Under a camera drone's floor, four hangers carry the camera and battery. Each is held to the floor by one screw and would tip fore and aft when the aircraft brakes. This part lines up the two hangers on one side and steadies them.

Positions are from the aircraft's middle, along the part.

- Hangers, 10 mm thick with 12.1 mm bores, at −82 and +82 mm.
- A leg mount with 12.1 mm bores from −15 to −6 and from 17 to 26 mm.
- A cross bar, 6 mm thick with a 12.1 mm bore, at +74 mm.
- Mount and bar each press an M3 set screw on it.
- Rubber caps grip 7 mm of each end.
- Each hanger tips with 0.6 N m.
- Keep within ±110 mm; low mass matters.
- 1,000 a year.

The bores call for a straight 12 mm round that slides through all the holders in one push. A tube with a 1 mm wall is enough: its section modulus is 88 mm³, so a hanger's 0.6 N m bends it at only 7 MPa. Solid rod would weigh more than three times as much for strength that isn't needed.

Phenolic laminate tube is light and needs no finish. It is bought at size and sawn, with no holes, because the set screws hold it by pressure. Those screws have to be set gently on so thin a wall.

The length is 190 mm. The hangers' outer faces are 87 mm from the middle, so 8 mm stands out at each end, which is just enough for the 7 mm grip of the caps.

CAD program (OpenSCAD, mm):

```openscad
// Upper rail. Origin at its −95 mm end; z runs along the tube, and the aircraft's middle is at z = 95.

$fn = 96;

TUBE_WALL = 1;
RAIL_D = 12;
UPPER_HALF = 95;

eps = 0.01;

module tube(d, length, wall) {
    difference() {
        cylinder(d = d, h = length);
        translate([0, 0, -eps])
            cylinder(d = d - 2 * wall, h = length + 2 * eps);
    }
}

tube(RAIL_D, 2 * UPPER_HALF, TUBE_WALL);
```
